All cables and the air hose from the control cabinet plug into the back of a robot's base, and this part carries their sockets.

The base has an opening 240 mm wide and 116 mm high in a flat milled face. From the opening's centre, M6 threads lie at ±45 and ±133 mm across, 68 mm above and below, and at ±133 mm on the centre line. A 2 mm rubber gasket of 290 × 156 mm lies between.

To be carried: a power socket (cut-out 86 × 35, four M4 screws at 103 × 32, flange 114 × 44); two signal sockets and an air union, each with an M16 × 1.5 thread and a 20 mm hexagon; and an M6 earth stud on the inside. Plugs are pulled by hand, and paper dust must stay out. Make 1,000 a year.

A flat plate does it, cut by laser from 5 mm mild steel with the gasket's outline, 290 × 156 mm. Five millimetres give the M16 × 1.5 threads three turns, so the sockets screw straight in without nuts inside. They also keep the plate stiff enough to press the gasket between screws up to 90 mm apart. Steel gives the earth stud a sound thread and contact.

The power socket sits to one side, centred 55 mm off the middle, so that its flange ends near the centre line. The other half holds the signal sockets and the air union, 40 mm apart, which leaves room for fingers round each plug. The earth stud is tapped into the inner face beyond them. Every fitting lies inside the 240 × 116 mm opening, so nothing behind the plate touches the casting.

Ten 6.6 mm holes take the M6 screws.

The part in CadQuery (millimetres):

```python
"""Connector plate."""

import cadquery as cq

CLEAR = {6: 6.6}


def grid_of(xs, ys):
    return [(x, y) for x in xs for y in ys]


PANEL_SCREWS = grid_of((-133, -45, 45, 133), (-68, 68)) + grid_of((-133, 133), (0,))
SHEET_T = 5
POWER_SOCKET = (-55, -12)  # heavy-duty size 16 B: cut-out 86 x 35, screws 103 x 32
POWER_SCREWS = grid_of((-51.5, 51.5), (-16, 16))
MEASURING_SOCKET, USER_SOCKET, AIR_INLET = (35, 10), (35, -30), (75, -30)
EARTH_STUD = (90, 15)

power_window = (
    cq.Workplane("XY", origin=(*POWER_SOCKET, 0))
    .rect(86, 35)
    .extrude(SHEET_T)
    .edges("|Z")
    .fillet(3)
)

plate = (
    cq.Workplane("XY")
    .box(290, 156, SHEET_T, centered=(True, True, False))
    .edges("|Z")
    .fillet(10)
    .cut(power_window)
    .faces(">Z")
    .workplane(origin=(0, 0, SHEET_T))
    .pushPoints(PANEL_SCREWS)
    .hole(CLEAR[6])
    .pushPoints([(POWER_SOCKET[0] + x, POWER_SOCKET[1] + y) for x, y in POWER_SCREWS])
    .hole(4)
    .pushPoints([MEASURING_SOCKET, USER_SOCKET, AIR_INLET])
    .hole(16)
    .pushPoints([EARTH_STUD])
    .hole(6)
)

result = plate
```
